A bench-top rotary evaporator needs a base that carries its column and keeps it upright. Datum: middle of the column's front face, at bench level; x right, y back, z up.
- Column: stands at z 41; 104 mm wide in front, 90 mm behind, 100 mm deep. M6 ports at (±42, 10) and (±35, 90).
- Guide inside it, also at z 41: M6 ports at (±26, 42). All ports are 18 mm deep.
- Gas spring foot: at (0, 68), z 29, with a 10 mm M6 stud; pushes down with 61 N.
- Spills inside the column must drain.
- Rubber feet, 10 mm high: (0, −178), (−198, 14), (150, 17), (0, 82).
- Glass and a litre of liquid tip the stand with 2 N m over the line from front to left foot.
- A round bath, 288 mm across, stands at (259, −145).
- The whole instrument may weigh 25 kg.
- 3,000 a year; wiped with ethanol.

The base has to resist 2 N m of tipping without using up the 25 kg. Sand-cast iron puts the weight low. About 6 kg, centred some 0.12 m inside the front-left line, resists with 60 N × 0.12 m = 7 N m.

Legs 17 mm thick run out to the feet. A full plate would weigh 392 × 305 × 17 mm × 7.2 g/cm³ = 14.6 kg. The right leg passes behind the bath with about 18 mm to spare.

A plinth rises 14 mm above the legs. Its top is milled, so column and guide stand on one flat face. Six counterbores from below, 11 mm deep, leave 20 mm of iron, so M6 × 35 screws reach 15 mm into the ports.

The spring foot stands in a well 12 mm deep, where spills collect; two 6.6 mm holes let them out. The sides draft both ways from a parting at z 18, so the pattern leaves the sand. Paint keeps rust off.

The part in build123d (millimetres):

```python
"""Base."""

from functools import cache
from math import radians, tan
from build123d import *

FOOT_H = 10
BASE_PARTING = 18
BASE_TOP = 27
PLINTH_TOP = 41
LEG_HALF, LEG_FRONT, BAR_FRONT, BAR_BACK, LEG_LEFT = 34, -199, -14, 48, -222
LEG_RIGHT = 170  # right leg, behind the bath
COLUMN_HALF = 52
COLUMN_BACK_HALF = 45
COLUMN_DEPTH = 100
COLUMN_PORTS = [(-42, 10), (42, 10), (-35, 90), (35, 90)]
BASE_SEAT = 21  # where the screws under the base bear
RAIL_X = 26
RAIL_Y = 42
RAILS = [(-RAIL_X, RAIL_Y), (RAIL_X, RAIL_Y)]
STRUT_Y = 68
WELL_Z, DRAINS = 29, [(-17, STRUT_Y), (17, STRUT_Y)]  # a well in the plinth lets spills out
FROM_BELOW = Rot(180, 0, 0)


def taper(height, angle):
    return height * tan(radians(angle))


def outline(points, plane=Plane.XY):
    """A face from corners (x, y), rounded corners (x, y, r) and arcs (x, y, via x, via y)."""
    with BuildSketch(plane) as face:
        with BuildLine():
            for a, b in zip(points[-1:] + points, points):
                ThreePointArc(a[:2], b[2:], b[:2]) if len(b) == 4 else Line(a[:2], b[:2])
        make_face()
        for x, y, r in (p for p in points if len(p) == 3):
            fillet(face.vertices().sort_by_distance((x, y, 0))[0], r)
    return face.sketch


def mirrored(half):
    """A whole outline from its half at x > 0."""
    return half + [(-p[0], *p[1:]) for p in reversed(half)]


def turned(profile, place=Location()):
    """The (r, z) profile revolved about z."""
    with BuildPart() as part:
        revolve(outline(profile, Plane.XZ), Axis.Z)
    return part.part.moved(place)


def solid(profile, place=Location()):
    """The same, closed to the axis at both ends."""
    ends = [(0, p[1]) for p in (profile[-1], profile[0]) if p[0] > 0]
    return turned(profile + ends, place)


def rod(d, z0, z1, place=Location(), draft=0):
    """A cylinder, or a cone that narrows from z0 to z1."""
    return solid([(d / 2, z0), (d / 2 - taper(abs(z1 - z0), draft), z1)], place)


def slab(face, low, high, draft=0, plane=Plane.XY):
    """A flat face extruded from low to high along the plane's normal."""
    with BuildPart() as part:
        with BuildSketch(plane.offset(low)):
            add(face)
        extrude(amount=high - low, taper=draft)
    return part.part


def oblong(w, h, r=0, at=(0, 0)):
    corners = [(at[0] + i * w / 2, at[1] + j * h / 2) for i, j in ((-1, -1), (1, -1), (1, 1), (-1, 1))]
    return outline([(*c, r) if r else c for c in corners])


def column_plan(inset=0):
    return outline(mirrored([(COLUMN_HALF - inset, inset, 8 - inset), (COLUMN_BACK_HALF - inset, COLUMN_DEPTH - inset, 8 - inset)]))


@cache
def base_casting(stock=0):
    plan = outline([(-LEG_HALF, LEG_FRONT, 9), (LEG_HALF, LEG_FRONT, 9), (LEG_HALF, BAR_FRONT, 5), (LEG_RIGHT, BAR_FRONT, 9), (LEG_RIGHT, BAR_BACK, 9),
                    (57, BAR_BACK, 8), (52, 106, 12), (-52, 106, 12), (-57, BAR_BACK, 8), (LEG_LEFT, BAR_BACK, 9), (LEG_LEFT, BAR_FRONT, 9), (-LEG_HALF, BAR_FRONT, 5)])
    with BuildPart() as base:
        add(slab(plan, BASE_PARTING, BASE_TOP, 3))
        add(slab(plan, BASE_PARTING, FOOT_H, 18))
        fillet(base.edges().group_by(Axis.Z)[-1], 1.5)
        add(slab(column_plan(-0.6), BASE_TOP, PLINTH_TOP + stock, 2))
        fillet([e for e in base.edges() if abs(e.center().Z - BASE_TOP) < 0.01 and abs(e.center().X) < COLUMN_HALF + 1 and -1 < e.center().Y < COLUMN_DEPTH + 1], 2)
        add(slab(oblong(52, 22, 6, (0, STRUT_Y)), WELL_Z, PLINTH_TOP + 3, -8), mode=Mode.SUBTRACT)
        fillet(base.faces().filter_by_position(Axis.Z, WELL_Z - 0.01, WELL_Z + 0.01).edges(), 2.5)
    return base.part


with BuildPart() as base:
    add(base_casting())
    with Locations(Plane.XY.offset(FOOT_H).location * FROM_BELOW), Locations(*[(x, -y) for x, y in COLUMN_PORTS + RAILS]):
        CounterBoreHole(3.3, 6, BASE_SEAT - FOOT_H)
    for p, d in (((0, STRUT_Y), 6), *[(p, 6.6) for p in DRAINS]):
        add(rod(d, FOOT_H, WELL_Z, Pos(p)), mode=Mode.SUBTRACT)

result = base.part
```
